Wanted: a part that holds a transformer's core stack squeezed for good, so the sheets cannot hum. From back to front it passes through a 1.5 mm steel plate, a 1.5 mm strap, 28.1 mm of core sheets and another 1.5 mm strap, 32.6 mm in all. Plate and straps have upright slots, 1.8 x 4.8 mm, and the sheets have 4.4 mm round holes which this part must line up.

It goes in from behind and is secured from the front while a press holds the stack. In front it may stand out 11 mm from the strap. When someone pushes on a fuse holder fixed to the plate, it is pulled with 115 N. It must survive a varnish bake at 100 °C. Two a transformer, 40,000 a year, and as cheap as possible.

One stamped piece replaces a screw, washer and nut. It is a flat T of soft DC01 steel, 1.5 mm thick and zinc-plated, ductile enough to be twisted cold.

The head is 9 mm wide with corners rounded to 0.8 mm, so it bears on 1.3 mm beyond each end of the 4.8 mm slot. The 4 mm shank measures 4.27 mm across its corners and lines up the 4.4 mm holes. The slots keep it from turning.

Once the stack is pressed, the tail is twisted a quarter turn within 3 mm of the front strap. The slot's rim bites a square step, 0.49 mm deep, into two corners of the twist. Together the steps bear on 0.74 mm², so 115 N gives 155 MPa, against an estimated 300 MPa that still needs testing. The shank is 41.5 mm long. It stands 8.9 mm out of the strap, which leaves 5.9 mm of flat tail for the twisting tool.

The model, in FreeCAD:

```python
"""Plate pin."""

import FreeCAD as App
import Part
from FreeCAD import Vector

SHEETS = 54
STACKED = 0.52  # a sheet with its coat and burr; the stack is built to height, with a sheet more or less if the strip asks it
STACK = STACKED * SHEETS
STRAP_T = 1.5
PIN_T, PIN_W, PIN_L, TIP_R = 1.5, 4, 41.5, 1
HEAD_W, HEAD_L, HEAD_R = 9, 2.5, 0.8
TWIST_L, BITE = 3, 20  # the slot's rim bites the first degrees of the twist into a square step, which bears on the strap
BACK = STACK / 2 + STRAP_T
PLATE_T = 1.5


def pin_blank():
    """A flat T: the head bears at x = 0, and the shank points to +X."""
    head = Part.makeBox(HEAD_L, HEAD_W, PIN_T, Vector(-HEAD_L, -HEAD_W / 2, -PIN_T / 2))
    corners = [e for e in head.Edges if e.BoundBox.ZLength > PIN_T / 2]
    head = head.makeFillet(HEAD_R, corners)

    shank = Part.makeBox(PIN_L, PIN_W, PIN_T, Vector(0, -PIN_W / 2, -PIN_T / 2))
    corners = [
        e for e in shank.Edges
        if e.BoundBox.ZLength > PIN_T / 2 and e.CenterOfMass.x > PIN_L / 2
    ]
    shank = shank.makeFillet(TIP_R, corners)
    return head.fuse(shank).removeSplitter()


def beyond(x):
    """The space past x, as far as the pin goes."""
    return Part.makeBox(PIN_L, 2 * HEAD_W, 2 * HEAD_W, Vector(x, -HEAD_W, -HEAD_W))


grip = 2 * BACK + PLATE_T

tail = pin_blank()
tail.rotate(Vector(0, 0, 0), Vector(1, 0, 0), 90)
tail = tail.common(beyond(grip + TWIST_L))

profile = Part.makePolygon([
    Vector(grip, -PIN_W / 2, -PIN_T / 2),
    Vector(grip, PIN_W / 2, -PIN_T / 2),
    Vector(grip, PIN_W / 2, PIN_T / 2),
    Vector(grip, -PIN_W / 2, PIN_T / 2),
    Vector(grip, -PIN_W / 2, -PIN_T / 2),
])
profile.rotate(Vector(grip, 0, 0), Vector(1, 0, 0), BITE)

# a straight sweep, turned by a helix around it
spine = Part.Wire(Part.makeLine(Vector(grip, 0, 0), Vector(grip + TWIST_L, 0, 0)))
helix = Part.makeHelix(TWIST_L * 360 / (90 - BITE), TWIST_L, 1)
helix.Placement = App.Placement(Vector(grip, 0, 0), App.Rotation(Vector(0, 1, 0), 90))
sweep = Part.BRepOffsetAPI.MakePipeShell(spine)
sweep.setAuxiliarySpine(helix, True, 0)
sweep.add(profile)
sweep.build()
sweep.makeSolid()
step = sweep.shape()

result = pin_blank().cut(beyond(grip)).fuse(step).fuse(tail).removeSplitter()
Part.show(result)
```
